The motor that turns a robot stands upright through an opening in the column's deck. This cover closes the opening round it, so that chips and fluid stay off the plugs below. Datum: the motor's axis, on the deck; x forward, y to the left, in mm.

- The motor is 138 square with 20 mm notches down its corners, turned 45° to x, and already in place when the cover comes down from above.
- Opening corners: (−101, −99), (49, −99), (49, −69), (147, 29), (147, 125), (−101, 125).
- A cast duct rises from the deck. Its faces run from (49, −119) to (49, −69) and on to (179, 61).
- Walls stand at y −110, y 136 and x 171.
- M6 threads in the deck: (−115, −87), (−115, 113), (157, 113), (157, 63).
- It carries no load but its own weight and a dropped tool.
- 200 a year.

A flat plate does the job, so this is 2.5 mm DC01 sheet, laser-cut and painted, with no bends.

The blank is 294 × 240 mm and stays 3 mm clear of the walls on three sides. A closed square hole of 141 mm, turned with the motor, slips down over it and leaves 1.5 mm a side. In each corner the hole keeps a 20 mm square of sheet, which reaches into the motor's notch and leaves 1.5 mm there too. With plain corners, rounded at 18 mm, each notch would leave a hole of about 390 mm² over the plugs.

The duct takes away the front right corner. I cut the sheet along the duct's two faces with about 2 mm of gap, since the duct is a raw casting. Between that cut and the motor's hole a strip about 11 mm wide remains, which is enough for a cover that carries no steady load.

Four 6.6 mm holes match the deck's threads. The two at the front sit closer together, because the duct occupies the rest of that edge.

The gaps round the motor and along the duct lie straight over the opening, and fluid and fine chips would pass them. So at assembly the sheet's rim and its screw holes are bedded in oil-resistant, neutral-cure silicone, and both gaps are filled with it. It bears about 200 °C, more than the motor's case reaches. Whoever lifts the cover to reach the motor's screws or plugs has to cut the silicone first, and renew it afterwards.

CAD program (CadQuery, mm):

```python
"""Deck cover.

The origin is the middle of the blank's underside, 21 mm forward and 13 mm left of the motor's axis; z is up.
DUCT, DECK, A1_MOTOR_AT and DECK_COVER_AT are measured from the foot of the axis that the robot turns on.
"""

from math import cos, radians, sin
import cadquery as cq

CLEARANCE = {3: 3.4, 4: 4.5, 5: 5.5, 6: 6.6, 8: 9, 10: 11, 12: 13.5, 16: 17.5, 20: 22}


def polar(radius, angle, centre=(0, 0)):
    return centre[0] + radius * cos(radians(angle)), centre[1] + radius * sin(radians(angle))


SHEET = 2.5  # thickness
MAIN_MOTOR_SIZE = 138
MAIN_MOTOR_NOTCH = 49
MOTOR_GAP = 1.5  # round the motor and in its corner notches; filled with silicone at assembly
A1_MODULE = 2
A1_GEAR_TEETH = 112
A1_PINION_TEETH = 28
A1_MOTOR_Z = 355
A1_MOTOR_AT = cq.Vector(*polar(A1_MODULE * (A1_GEAR_TEETH + A1_PINION_TEETH) / 2, 135), A1_MOTOR_Z)
A1_MOTOR_ANGLE = 225
DECK = 465
DECK_COVER_AT, DECK_COVER_SIZE = cq.Vector(-78, 112, DECK), (294, 240)
DECK_SCREWS = [(-136, -100), (-136, 100), (136, 100), (136, 50)]
DUCT = [(-50, -20), (-50, 30), (80, 160), (80, -20)]
DUCT_TOP = 765


def rounded(length, width, radius, height):
    return cq.Workplane("XY").rect(length, width).extrude(height).edges("|Z").fillet(radius)


cover = rounded(*DECK_COVER_SIZE, 6, SHEET)

for angle in (0, 90):  # two crossed cuts leave a square of sheet in each of the motor's notches
    opening = (
        rounded(MAIN_MOTOR_SIZE + 2 * MOTOR_GAP, 2 * (MAIN_MOTOR_NOTCH + MOTOR_GAP), 1, 200)
        .rotate((0, 0, 0), (0, 0, 1), A1_MOTOR_ANGLE + angle)
        .translate(A1_MOTOR_AT - DECK_COVER_AT)
    )
    cover = cover.cut(opening)

duct = (
    cq.Workplane("XY", origin=(0, 0, DECK))
    .polyline(DUCT)
    .close()
    .extrude(DUCT_TOP - DECK)
    .translate(cq.Vector(-2, 1, 0) - DECK_COVER_AT)
)
cover = cover.cut(duct)

result = (
    cover.faces(">Z")
    .workplane(origin=(0, 0, SHEET))
    .pushPoints(DECK_SCREWS)
    .hole(CLEARANCE[6])
)
```
